The water inlet of our cleaning robot passes through the rear wall of a hood that is only 1.2 mm thick. Users push a hose coupler down on it, so the wall needs backing from the frame behind.

Datum: the corner where the hood's rear wall meets its foot, outside. The wall goes up; the foot runs 31 mm back and lies on a slotted aluminium profile. The slot's middle is 22 mm back and takes M4 slot nuts.

The inlet has a G1/4 thread, 13.2 mm across, centred 13.8 mm up, with an 18 mm lock nut on your side. The coupler's axis is 25 mm behind the wall, and people push with up to 150 N. Along the profile there are 80 mm free, centred on the inlet. It gets wet every day. One per robot, 300 a year.

The push has to go from the wall to the profile, and an angle does that most directly. It is laser-cut from 2 mm 304 and bent once. One leg backs the hood's wall under the lock nut; the other lies on the hood's foot, 31 mm deep.

The push bends the upright leg by 150 × 25 = 3.75 N m. At 56 mm wide and 2 mm thick the stress is 100 MPa, about half of the steel's yield.

Two 4.5 mm holes, 18 mm each side of the inlet, take screws into the slot. The upright leg ends 14 mm above the inlet's centre, which covers the nut.

The 13.5 mm inlet hole comes within about 3 mm of the bend. Cut beforehand, it would be pulled out of round, so it is drilled after bending. The bare steel is passivated.

CAD program (CadQuery, mm):

```python
"""Inlet bracket."""

import cadquery as cq

ENDS = (-1, 1)  # to either side of the inlet, along x
CLEAR = {3: 3.4, 4: 4.5, 5: 5.5, 6: 6.6, 8: 9}
SHEET = 2
BAR_W = 20
BAR_H = 40
HOOD_REAR = -432
HOOD_T = 1.2
SPINE_Y = -410
SPINE_Z = 66
SPINE_REAR = SPINE_Y + BAR_W / 2
SPINE_TOP = SPINE_Z + BAR_H / 2
INLET_X = -50
INLET_Z = 101
INLET_SCREWS = [INLET_X + e * 18 for e in ENDS]
HOOD_FOOT = SPINE_TOP + HOOD_T


def make_inlet_bracket():
    """Backs the hood's wall at the inlet, and leads the push on the coupler into the profile.

    Drawn where it sits in the robot: x runs along the profile, y back and z up.
    The datum corner lies at y = -432, z = 87.2, and the inlet's centre at x = -50.
    """
    bracket = (
        cq.Workplane("YZ", origin=(INLET_X, 0, 0))
        .moveTo(HOOD_REAR, INLET_Z + 14)
        .lineTo(HOOD_REAR, HOOD_FOOT + 2 * SHEET)
        .tangentArcPoint((2 * SHEET, -2 * SHEET))
        .lineTo(SPINE_REAR - 1, HOOD_FOOT)
        .lineTo(SPINE_REAR - 1, HOOD_FOOT + SHEET)
        .lineTo(HOOD_REAR + 2 * SHEET, HOOD_FOOT + SHEET)
        .tangentArcPoint((-SHEET, SHEET))
        .lineTo(HOOD_REAR + SHEET, INLET_Z + 14)
        .close()
        .extrude(INLET_SCREWS[1] - INLET_X + 10, both=True)
    )
    inlet_hole = (
        cq.Workplane("XZ", origin=(INLET_X, HOOD_REAR, INLET_Z))
        .circle(13.5 / 2)
        .extrude(-SHEET)
    )
    screw_holes = (
        cq.Workplane("XY", origin=(0, SPINE_Y, HOOD_FOOT))
        .pushPoints([(x, 0) for x in INLET_SCREWS])
        .circle(CLEAR[4] / 2)
        .extrude(SHEET)
    )
    return bracket.cut(inlet_hole).cut(screw_holes)


result = make_inlet_bracket()
```
